- Carries and insulates the coil of a small 24 V brake magnet
- Sits in a ring groove in a steel body: 26.2 mm inner diameter, 38.6 mm outer diameter, 13.5 mm deep; it is glued in, against the groove's floor
- A steel plate strikes the face in which the groove opens, so nothing may stand above that face
- Winding: 1120 turns of 0.2 mm enamelled wire, 35 mm² of copper in section
- Both leads leave through a 2.2 mm hole in the groove's floor, 18 mm from the axis
- Coil heat 9 W; temperature about 110 °C
- Quantity: 30,000 a year

The groove is small for 35 mm² of copper, so every wall costs turns. I mould the bobbin in flame-retardant glass-filled polyamide with cheeks 0.85 mm thick at the rim and a barrel of 0.8 to 0.95 mm. That leaves a winding room of about 56 mm², of which copper fills some 63%, so the wire must be laid in even layers.

The bobbin is 12.9 mm long and lies 0.6 mm under the face. The mould's pin gate is on the front cheek, and this depth keeps its stub away from the moving plate. There is 0.1 mm of play to the groove at both diameters.

Two slides form the winding room, and the cheeks lean 1.2° to release them. Corners between barrel and cheeks have a 0.5 mm radius inside and 1.4 mm outside, which keeps the wall even round the bend. A 6 mm wide notch in the rear cheek lets the leads out to their hole.

CAD program (OpenSCAD, mm):

```openscad
// Bobbin. z = 0 is the outside of the front cheek, 0.6 under the face in which the groove opens; z runs toward the groove's floor.

$fn = 96;
eps = 0.01;

GROOVE_IN = 13.1;
GROOVE_OUT = 19.3;
GROOVE_DEPTH = 13.5;
BOBBIN_SUNK = 0.6;          // under the pole face, so that the gate's vestige on its front keeps off the armature
BOBBIN_L = GROOVE_DEPTH - BOBBIN_SUNK;
BOBBIN_WALL = 0.85;
BOBBIN_PLAY = 0.1;
BOBBIN_DRAFT = 1;
BOBBIN_FILLET = 0.5;        // between barrel and cheeks: in the winding room,
BOBBIN_EDGE_R = 1.4;        // and one wall more in the bore

BOBBIN_IN = GROOVE_IN + BOBBIN_PLAY;
BOBBIN_OUT = GROOVE_OUT - BOBBIN_PLAY;
BOBBIN_BARREL = BOBBIN_IN + BOBBIN_WALL + 0.1;
BOBBIN_OVER = BOBBIN_OUT + 4;       // the outlines run on to here, so that only their inner corners are rounded

// Thickness of a cheek at radius r
function cheek(r) = BOBBIN_WALL + (BOBBIN_OUT - r) * tan(BOBBIN_DRAFT);

// The (radius, z) outline with its corners rounded
module rounded(points, radius) {
    offset(r = radius, $fn = 48)
        offset(delta = -radius)
            polygon(points);
}

module half_section() {
    difference() {
        intersection() {
            rounded([
                [BOBBIN_IN, 0],
                [BOBBIN_OVER, 0],
                [BOBBIN_OVER, BOBBIN_L],
                [BOBBIN_IN + 0.14, BOBBIN_L]
            ], BOBBIN_EDGE_R);
            translate([0, -1])
                square([BOBBIN_OUT, BOBBIN_L + 2]);
        }
        // winding room
        rounded([
            [BOBBIN_OVER, cheek(BOBBIN_OVER)],
            [BOBBIN_OVER, BOBBIN_L - cheek(BOBBIN_OVER)],
            [BOBBIN_BARREL, BOBBIN_L - cheek(BOBBIN_BARREL)],
            [BOBBIN_BARREL, cheek(BOBBIN_BARREL)]
        ], BOBBIN_FILLET);
    }
}

difference() {
    rotate_extrude()
        half_section();

    // notch for the leads
    translate([-BOBBIN_OUT - 1, 0, BOBBIN_L - 2 * BOBBIN_WALL])
        linear_extrude(2 * BOBBIN_WALL + eps)
            offset(r = 1, $fn = 48)
                square([7 - 2, 6 - 2], center = true);
}
```
